We need the seal between a robot's elbow housing and its cast rear cover. Behind the cover lie a motor and cables; outside there is dust, coolant splash and some oil.

Put the origin on the joint face, x across and y up, in mm. The outer edge of both castings is an ellipse above y = 0, with half width 80 and height 89. Below, it follows |x/80|^2.8 + |y/138|^2.8 = 1. The opening has the same form, with 15 taken off each of these half sizes. M5 screws pass at (±48, 60), (±72, -33) and (±46, -117).

Both faces are milled flat and nothing moves. The cover comes off for motor service. 400 pieces a year are wanted.

Six screws on a stiff cast cover can press solid rubber, so I choose 1 mm nitrile sheet of 60 to 70 Shore A, which stands oil. Six M5 screws of class 8.8 pull about 42 kN at most, or 5 MPa over the band's 81 cm². Between dry faces, so wide and thin a band gives less than a tenth under that: it stays above 0.9 mm thick and spreads by less than 0.8 mm to each side. On flat milled faces this pressure is ample against splash and dust.

The outer edge stays 1 mm inside the castings' edge on each half size: 79 mm wide to each side, 88 mm up and 137 mm down. The rubber then doesn't show or catch when the paint edges vary. The inner edge follows the opening, at 65, 74 and 123 mm, so the band is 14 mm wide on the axes and uses the whole land.

All six 5.5 mm holes fall inside this band. At the side screws about 3.7 mm of rubber is left on the outside. A steel-rule die cuts the curve as easily as a straight edge, and in one stroke with the holes.

The part in build123d (millimetres):

```python
"""Rear gasket."""

import math
from bisect import bisect
from itertools import accumulate
from build123d import *

GASKET = 1
CLEAR = {2.5: 2.9, 3: 3.4, 4: 4.5, 5: 5.5, 6: 6.6, 8: 9, 10: 11, 12: 13.5, 16: 17.5}
Z = Vector(0, 0, 1)
REAR_RIM = 15
REAR_SECTION = (80, 89, 138, 2.8)  # half width, height above and below y = 0, fullness of the belly
REAR_HOLES = [(s * z, v) for z, v in ((48, 60), (72, -33), (46, -117)) for s in (1, -1)]


def section(x, y0, y1, z0, z1, n, mid, slope=0.0):
    """The outline across X at x: y0 to y1 wide at height mid, z0 to z1 high. n: 2 an ellipse, 6 nearly square; (above, below) if they differ."""
    y, half, edges = (y0 + y1) / 2, (y1 - y0) / 2, []
    for high, power in zip((z1 - mid, z0 - mid), n if isinstance(n, tuple) else (n, n)):
        lean = min(slope * abs(high), 0.6 * half)
        turns = [k * math.pi / 400 for k in range(401)]
        rise = [abs(math.sin(t)) ** (2 / power) if 0 < k < 400 else 0 for k, t in enumerate(turns)]
        fine = [Vector(x, y + (half - lean * r) * math.copysign(abs(math.cos(t)) ** (2 / power), math.cos(t)), mid + high * r) for t, r in zip(turns, rise)]
        run = [0, *accumulate((b - a).length for a, b in zip(fine, fine[1:]))]
        spots = [(bisect(run, s := run[-1] * k / 12) - 1, s) for k in range(1, 12)]
        points = [fine[0], *(fine[i] + (fine[i + 1] - fine[i]) * ((s - run[i]) / (run[i + 1] - run[i])) for i, s in spots), fine[-1]]
        ways = [Vector(0, -lean, way * high).normalized() * (run[-1] / 12) for way in (1, -1)]
        edges.append(Edge.make_spline(points, ways, parameters=list(range(13)), scale=False))
    return Wire(edges)


def egg(half, above, below, n, inset=0.0):
    """The elbow's section in the XY plane: round above, full below."""
    return section(0, inset - half, half - inset, inset - below, above - inset, (2, n), 0).moved(Plane.YZ.location.inverse())


rim = Face(egg(*REAR_SECTION, 1))
hollow = Face(egg(*REAR_SECTION, REAR_RIM))
points = REAR_HOLES
screw = 5
thickness = GASKET

with BuildPart() as piece:
    extrude(rim, thickness, Z)
    with BuildSketch() as window:
        add(hollow)
        with Locations(*points):
            Circle(CLEAR[screw] / 2 + 4, mode=Mode.SUBTRACT)
    extrude(window.sketch, thickness, mode=Mode.SUBTRACT)
    with Locations(*points):
        Hole(CLEAR[screw] / 2)

result = piece.part
```
